We need the lid that carries a robot arm's encoder battery and its small circuit board, so that a fitter can take both out together. It closes a window in the connector plate at the back of the arm's base.

Datum is the window's centre, u along its length. The window is 112 × 50 mm with R4 corners. The connector plate has four M4 threads at u ±63, v ±20, and a 1 mm rubber gasket lies between.

Inside go:
- a board of 44 × 36 mm on four M3 standoffs, 36 × 28 mm apart, each with a 3 mm stud;
- a battery 17 mm in diameter and 50 long, lying along u, under a strap 52.8 mm long and 46 wide, whose two M3 screws stand 38 mm apart across u.

Both must pass through the window. Expect oil mist outside. Quantity: 1,000 a year.

A flat lid does this job, so it is laser-cut from DC01 sheet, drilled and tapped in a jig, and painted.

It measures 140 × 62 mm. That leaves a gasket land of 14 mm at each end and 6 mm above and below the window. The four 4.5 mm screw holes sit in the middle of the wide ends, with 4.75 mm of metal or gasket on either side.

Thickness is 3 mm. An M3 thread gets six turns in that, and the standoffs' studs fill it, so no nuts or welded studs are needed.

Board and battery lie side by side. The board's centre is at u −29 and the battery's at u +27. The board then clears the window's end by 5 mm, the strap clears the other end by 2.6, and 7.6 remains between them for the leads. Across the window the strap's feet have 2 mm each side.

The model, in CadQuery:

```python
"""Battery plate."""

import cadquery as cq


def corners(width, length):
    return [(i * width / 2, j * length / 2) for i, j in ((1, 1), (-1, 1), (-1, -1), (1, -1))]


CLEAR = {3: 3.4, 4: 4.5, 5: 5.5, 6: 6.6, 8: 9, 10: 11}
BATTERY_PLATE_T = 3
BATTERY_LID = (140, 62, 4)
BATTERY_LID_SCREWS = corners(126, 40)
CELL = (17, 50)
CELL_U = 27
BOARD_U = -29
BOARD_SCREWS = corners(36, 28)
HOLDER = (CELL[0] + 0.2, 1, 24, 38)
STANDOFF_TAPS = [(BOARD_U + u, v) for u, v in BOARD_SCREWS]
HOLDER_TAPS = [(CELL_U, -HOLDER[3] / 2), (CELL_U, HOLDER[3] / 2)]


def battery_plate_blank():
    width, length, radius = BATTERY_LID
    return (
        cq.Workplane("XY")
        .box(width, length, BATTERY_PLATE_T, centered=(True, True, False))
        .edges("|Z")
        .fillet(radius)
        .faces(">Z")
        .workplane(origin=(0, 0, BATTERY_PLATE_T))
        .pushPoints(BATTERY_LID_SCREWS)
        .hole(CLEAR[4])
    )


def make_battery_plate():
    return (
        battery_plate_blank()
        .faces(">Z")
        .workplane(origin=(0, 0, BATTERY_PLATE_T))
        .pushPoints(STANDOFF_TAPS + HOLDER_TAPS)
        .hole(3)
    )


result = make_battery_plate()
```
